- Holds a robot head massager out from an upright timber board, over a seated person, and carries its battery.
- Datum: centre of the servo plate's top; y toward the board, whose face is at y = 220.
- Case: side ribs at x = ±38, with M4 inserts at (y, z) = (-20, 11), (52, 11) and (52, 37). Its side vents span y = -10 to 42 and z = 24 to 40 and must stay open.
- The servo plate ends at y = 67; its top can bear the bracket.
- Battery: 24 × 34 × 72 mm, soft, on a 2 mm pad, held by a 16 mm strap.
- Board fixings: 4.8 mm wood screws. A 4 mm cord also needs one clip fixing on the left, near the board.
- Load: 100 N down at y = -73, plus about 1 kg standing.
- One a year.

A standing load on so long an arm rules out plastic that creeps. One 2 mm sheet of 5052 aluminium, laser cut and bent four times, makes a channel: two cheeks against the case and a tray between them for the battery. The tray rises 15° toward the board and has two strap slots.

The cheeks' lower edges rest on the servo plate, which squares them before the screws go in. Windows lighten them. The front one leaves only an 8 mm rim across the vents, 6 mm off the case wall.

Tall ears limit the screw pull. The pull's moment is 100 × 0.293 = 29.3 N·m; the standing 1 kg, taken at the datum, adds 10 × 0.22 = 2.2, which makes 31.5 N·m. With upper screws about 75 mm above the pressure at the foot, each takes 210 N. Over an 11 mm lever and an assumed 30 mm of width, the ear sees about 115 MPa, against a yield near 190 MPa. A 3.4 mm hole in the left ear takes the cord's clip.

The part in CadQuery (millimetres):

```python
"""Wall bracket. One sheet: a tray for the battery, two cheeks that stand on the servo plate and take the case, and two tall ears on the board"""

import math
import cadquery as cq

M3_CLEAR = 3.4
M4_CLEAR = 4.8
WALL_CLEAR = 5.5
PLATE_LONG = 67
CASE_W = 64
RIB_Y, RIB_W, RIB_H = (-20, 52), 12, 6  # two ribs on each side take the bracket's cheeks
WALL_Y = 220  # the board's face; the massager's moving fingers stay short of y = 210
BRACKET_T, BRACKET_R, BRACKET_CORNER = 2, 2, 4
BRACKET_W = CASE_W + 2 * RIB_H  # between the cheeks
CHEEK_FRONT, CHEEK_NOSE_H, CHEEK_H, CHEEK_LOW = -28, 20, 48, 6
CHEEK_WINDOWS, CHEEK_RIM = [(-10, 42), (62, 112), (122, 172)], 8  # they lighten the cheeks, and uncover the case's vents
TRAY_SLOPE, TRAY_SPAN = 15, (8, 125)  # it rises from the servo plate's rear edge toward the board
TRAY_WINDOW, TRAY_WINDOW_MID = (56, 30), 31  # it lightens the tray ahead of the battery
EAR_OUT, EAR_LOW, EAR_H, EAR_EDGE = 60, 18, 90, 10
EAR_ROOT = WALL_Y - BRACKET_T - BRACKET_R
BRACKET_SCREWS = [(RIB_Y[0], 11), (RIB_Y[1], 11), (RIB_Y[1], 37)]
WALL_SCREWS = [(s * (EAR_OUT - EAR_EDGE), z) for s in (-1, 1) for z in (EAR_LOW + EAR_EDGE, EAR_LOW + EAR_H - EAR_EDGE)]
EAR_CLIP_AT = (EAR_EDGE - EAR_OUT, 48)
BATTERY, BATTERY_MID = (24, 34, 72), 84  # it lies in the tray, behind the sitter's head
STRAP_SLOT = (3.5, 18)
STRAP_SLOTS = [(s * (BATTERY[1] + STRAP_SLOT[0]) / 2, BATTERY_MID) for s in (-1, 1)]


def tray_place():
    """On the underside of the bracket's tray, y up its slope."""
    return cq.Location((0, PLATE_LONG, 0), (1, 0, 0), TRAY_SLOPE) * cq.Location((0, 0, -CHEEK_LOW))


def cheek_outline():
    """(y, z, corner radius) of a cheek of the bracket, from the tray's bend forward, up, and back to the ear and that bend."""
    def over_tray(along, above, radius=0):
        _, y, z = (tray_place() * cq.Location((0, along, above))).toTuple()[0]
        return y, z, radius

    low, (front, back) = BRACKET_T + BRACKET_R, TRAY_SPAN
    return [over_tray(front, low), over_tray(front, CHEEK_LOW), (PLATE_LONG, 0, 0), (CHEEK_FRONT, 0, BRACKET_CORNER), (CHEEK_FRONT, CHEEK_NOSE_H, BRACKET_CORNER),
            (RIB_Y[1] - RIB_W / 2, CHEEK_H, BRACKET_CORNER), over_tray(back, CHEEK_H, BRACKET_CORNER), (EAR_ROOT - EAR_EDGE, EAR_LOW + EAR_H, BRACKET_CORNER),
            (EAR_ROOT, EAR_LOW + EAR_H, 0), (EAR_ROOT, EAR_LOW, 0), (EAR_ROOT - EAR_EDGE, EAR_LOW, BRACKET_CORNER),
            over_tray(back + CHEEK_LOW, CHEEK_LOW, BRACKET_CORNER), over_tray(back, CHEEK_LOW), over_tray(back, low)]


def cheek_windows():
    """(y, z) of the corners of each window: it leaves a rim along the cheek's lower and upper edges."""
    nose, knee, tail = cheek_outline()[4:7]

    def lower(y):
        return y, max(0, y - PLATE_LONG) * math.tan(math.radians(TRAY_SLOPE)) + CHEEK_RIM

    def upper(y):
        end = nose if y < knee[0] else tail
        return y, knee[1] + (y - knee[0]) * (end[1] - knee[1]) / (end[0] - knee[0]) - CHEEK_RIM

    return [[lower(front), lower(back), upper(back), upper(front)] for front, back in CHEEK_WINDOWS]


outer, span = BRACKET_R + BRACKET_T, TRAY_SPAN[1] - TRAY_SPAN[0]
half, ear = BRACKET_W / 2 - BRACKET_R, BRACKET_W / 2 + outer
diagonal = math.sqrt(0.5)

# half of the tray, with its bend up to the cheek
tray = (
    cq.Workplane(cq.Plane(tray_place() * cq.Location((0, TRAY_SPAN[1], 0), (1, 0, 0), 90)))
    .moveTo(0, 0)
    .lineTo(half, 0)
    .threePointArc((half + outer * diagonal, outer - outer * diagonal), (half + outer, outer))
    .lineTo(half + BRACKET_R, outer)
    .threePointArc((half + BRACKET_R * diagonal, outer - BRACKET_R * diagonal), (half, BRACKET_T))
    .lineTo(0, BRACKET_T)
    .close()
    .extrude(span)
)

# cheek
rounded = [(y, z) for y, z, radius in cheek_outline() if radius]
cheek = (
    cq.Workplane("YZ", origin=(BRACKET_W / 2, 0, 0))
    .polyline([(y, z) for y, z, _ in cheek_outline()])
    .close()
    .pushPoints(BRACKET_SCREWS)
    .circle(M4_CLEAR / 2)
    .extrude(BRACKET_T)
    .edges("|X")
    .filter(lambda e: any(math.dist((e.Center().y, e.Center().z), corner) < 0.01 for corner in rounded))
    .fillet(BRACKET_CORNER)
)
for corners in cheek_windows():
    window = (
        cq.Workplane("YZ", origin=(BRACKET_W / 2, 0, 0))
        .polyline(corners)
        .close()
        .extrude(BRACKET_T)
        .edges("|X")
        .fillet(BRACKET_CORNER)
    )
    cheek = cheek.cut(window)

# ear, with its bend from the cheek
bend = (
    cq.Workplane("XY", origin=(0, 0, EAR_LOW))
    .moveTo(ear - outer, EAR_ROOT)
    .threePointArc((ear - outer * diagonal, EAR_ROOT + outer * diagonal), (ear, EAR_ROOT + outer))
    .lineTo(ear, EAR_ROOT + BRACKET_R)
    .threePointArc((ear - BRACKET_R * diagonal, EAR_ROOT + BRACKET_R * diagonal), (ear - BRACKET_R, EAR_ROOT))
    .close()
    .extrude(EAR_H)
)
flange = (
    cq.Workplane("XY", origin=(ear, WALL_Y - BRACKET_T, EAR_LOW))
    .box(EAR_OUT - ear, BRACKET_T, EAR_H, centered=False)
    .edges("|Y")
    .edges(">X")
    .fillet(BRACKET_CORNER)
)

bracket = tray.union(cheek).union(bend).union(flange).mirror("YZ", union=True)

# strap slots and window in the tray
floor = cq.Plane(tray_place())
slots = (
    cq.Workplane(floor)
    .pushPoints(STRAP_SLOTS)
    .slot2D(STRAP_SLOT[1] + STRAP_SLOT[0], STRAP_SLOT[0], 90)
    .extrude(BRACKET_T)
)
tray_window = (
    cq.Workplane(floor)
    .placeSketch(cq.Sketch().push([(0, TRAY_WINDOW_MID)]).rect(*TRAY_WINDOW).reset().vertices().fillet(BRACKET_CORNER))
    .extrude(BRACKET_T)
)
bracket = bracket.cut(slots).cut(tray_window)

# holes in the ears
wall_holes = cq.Workplane("XZ", origin=(0, WALL_Y, 0)).pushPoints(WALL_SCREWS).circle(WALL_CLEAR / 2).extrude(BRACKET_T)
clip_hole = cq.Workplane("XZ", origin=(0, WALL_Y, 0)).pushPoints([EAR_CLIP_AT]).circle(M3_CLEAR / 2).extrude(BRACKET_T)

result = bracket.cut(wall_holes).cut(clip_hole)
```
